Hot air leaves a garden shelter through a band between its two roofs. Design the long side's screen, which must have at least 0.09 m² of opening and keep rain off the joint with the lower roof. It carries no roof load.

Datum: mid-screen, on the vertical outer face, at the height of the corner cover's bolts.

- Upper rail: a 26° underside, rising inward, crosses the face at +84. M6 at ±201 and ±701, 24 inside.
- Lower roof: bars' tops fall outward at 26° and cross the face at -102. M6 at 0 and ±602, 18 outside.
- The next screens' faces cross this one at ±920. Corner covers bolt on at ±886, height 0, and reach 65 in from the corner.
- Brackets fill the upper corners beyond ±760, above +68. Hip caps cross the lower ones beyond about ±860, up to -93.

Yearly need: 10,000.

With no roof load to carry, 1 mm galvanised steel is enough. Slots, holes and notches are punched in the flat strip, and rolls then fold it twice.

The upper fold makes a 42 mm flange that lies under the rail. The lower one makes a skirt that runs 51 mm down the roof on top of the bars, so water from the face lands on the panels beyond the joint.

Twenty-one equal slots, 40 x 132 mm at 81 pitch, open 21 x 0.00528 = 0.11 m². The 41 mm strips between them keep the face in one piece, and the slots end 90 mm from the corner, clear of the cover.

The sheet is 1,820 long and stops 10 mm short of each corner. Its upper corners are notched for the brackets and its lower ones for the hip caps, where the skirt is mitred too. Two 9.1 mm holes hold rivet nuts for the corner covers.

CAD program (FreeCAD, mm):

```python
"""Long vent screen."""

import FreeCAD as App
import Part
from FreeCAD import Vector
from math import atan, cos, radians, sin, tan

RIDGE = 301  # half the ridge
BAY = 2 * RIDGE  # from roof bar to roof bar
BAND = 619  # vent band
PITCH = 26
SIN, COS, TAN = (f(radians(PITCH)) for f in (sin, cos, tan))
MITRE = atan(COS)  # between hip and roof bar
PLATE = 3
SHEET = 1.5
THIN = 1
PLAY = 0.8
RAIL_W, RING = 50, 700
LOWER = dict(apex=2780, rail=RING, head=RING - RAIL_W / 2 + SHEET + PLAY)
UPPER = dict(apex=3015, rail=675)
BOLT_HOLE = 7
NUT_HOLE = 9.1
NUT_HEAD = 0.6
POST = 115
BAR_H = 18
RAIL_H = 25
CORNER_RAIL_BOLTS = (98, 133)
CAP_W = 80
SLOT_W, SLOT_PITCH, SLOT_Z, SLOT_COUNT = 40, 81, (2518, 2650), 21
SKIRT, SCREEN_FLANGE, SCREEN_BOLTS = 730, 42, (-100, 400)
COVER_Z = (2510, 2662)
COVER_BOLT = 34
COVER_BOLT_Z = 2600


def slope(roof, x, down, lift=0):
    return App.Placement(
        Vector(0, 0, roof["apex"]), App.Rotation(Vector(1, 0, 0), PITCH)
    ) * App.Placement(Vector(x, -down, lift), App.Rotation())


def roof_z(roof, out, lift=0):
    return roof["apex"] - out * TAN + lift / COS


RAIL_UNDER = -RAIL_H - NUT_HEAD

here = App.Placement(Vector(0, BAND, -COVER_BOLT_Z), App.Rotation())
end = RIDGE + BAND
top = roof_z(UPPER, BAND, RAIL_UNDER - NUT_HEAD) - COVER_BOLT_Z
foot = roof_z(LOWER, BAND, BAR_H + THIN) - COVER_BOLT_Z
_, edge_y, edge_z = (here * slope(LOWER, 0, SKIRT, BAR_H + THIN)).Base
clear = CAP_W / 2 / cos(MITRE)  # from the hip line to the skirt's mitre

# Folded sheet: flange, web and skirt; the inner radii are one thickness
length = end - 10
flange_y, flange_z = SCREEN_FLANGE * COS, top + SCREEN_FLANGE * SIN
fold = THIN * COS / (1 + SIN)  # drop of the far corners at the bends


def bend(shape, y, z):
    middle = Vector(length / 2, y, z)
    return min(shape.Edges, key=lambda e: e.CenterOfMass.distanceToPoint(middle))


def prism(points, direction):
    return Part.Face(Part.makePolygon(points + points[:1])).extrude(direction)


screen = prism(
    [
        Vector(0, y, z)
        for y, z in [
            (flange_y, flange_z),
            (0, top),
            (0, foot),
            (edge_y, edge_z),
            (edge_y + THIN * SIN, edge_z - THIN * COS),
            (THIN, foot - fold),
            (THIN, top - fold),
            (flange_y + THIN * SIN, flange_z - THIN * COS),
        ]
    ],
    Vector(length, 0, 0),
)
screen = screen.makeFillet(
    THIN, [bend(screen, THIN, top - fold), bend(screen, 0, foot)]
)
screen = screen.makeFillet(
    2 * THIN, [bend(screen, 0, top), bend(screen, THIN, foot - fold)]
)

# Mitre of the skirt
mitre = prism(
    [Vector(s * COS - clear, -s, 0) for s in (SKIRT + 5, LOWER["head"] + 4)]
    + [Vector(2 * BAND, -LOWER["head"] - 4, 0)],
    Vector(0, 0, 5 + THIN),
)
mitre.Placement = here * slope(LOWER, RIDGE, 0, BAR_H - 5)

# room for the hip cap below, and for the ring corner above
cap_room = Part.makeBox(
    BAND,
    POST,
    POST,
    Vector(RIDGE + (LOWER["head"] + 4) * COS - clear, -4, foot + 36 - POST),
)
ring_room = Part.makeBox(
    BAND,
    POST,
    POST,
    Vector(
        RIDGE + UPPER["rail"] * COS - CORNER_RAIL_BOLTS[-1] - 20,
        -4,
        COVER_Z[1] - COVER_BOLT_Z,
    ),
)

screen = screen.cut(mitre).cut(cap_room).cut(ring_room)
screen = screen.fuse(screen.mirror(Vector(0, 0, 0), Vector(1, 0, 0))).removeSplitter()

# Vent slots
slot = Part.makeBox(
    SLOT_W,
    THIN,
    SLOT_Z[1] - SLOT_Z[0],
    Vector(-SLOT_W / 2, 0, SLOT_Z[0] - COVER_BOLT_Z),
)
slot = slot.makeFillet(
    2, [e for e in slot.Edges if abs(e.tangentAt(e.FirstParameter).y) > 0.9]
)
slots = [
    slot.translated(Vector((i - (SLOT_COUNT - 1) / 2) * SLOT_PITCH, 0, 0))
    for i in range(SLOT_COUNT)
]
screen = screen.cut(slots)

# Nut holes in the web
nuts = [
    Part.makeCylinder(
        NUT_HOLE / 2,
        2 * PLATE,
        Vector(hand * (end - COVER_BOLT), -PLATE, 0),
        Vector(0, 1, 0),
    )
    for hand in (-1, 1)
]
screen = screen.cut(nuts)

# Bolt holes in the skirt and in the flange
bolts = [slope(LOWER, x, LOWER["rail"], BAR_H) for x in (-BAY, 0, BAY)] + [
    slope(UPPER, hand * (RIDGE + x), UPPER["rail"], RAIL_UNDER)
    for x in SCREEN_BOLTS
    for hand in (-1, 1)
]
normal = Vector(0, -SIN, COS)
for bolt in bolts:
    screen = screen.cut(
        Part.makeCylinder(
            BOLT_HOLE / 2, 2 * PLATE, (here * bolt).Base - normal * PLATE, normal
        )
    )

result = screen
Part.show(result)
```
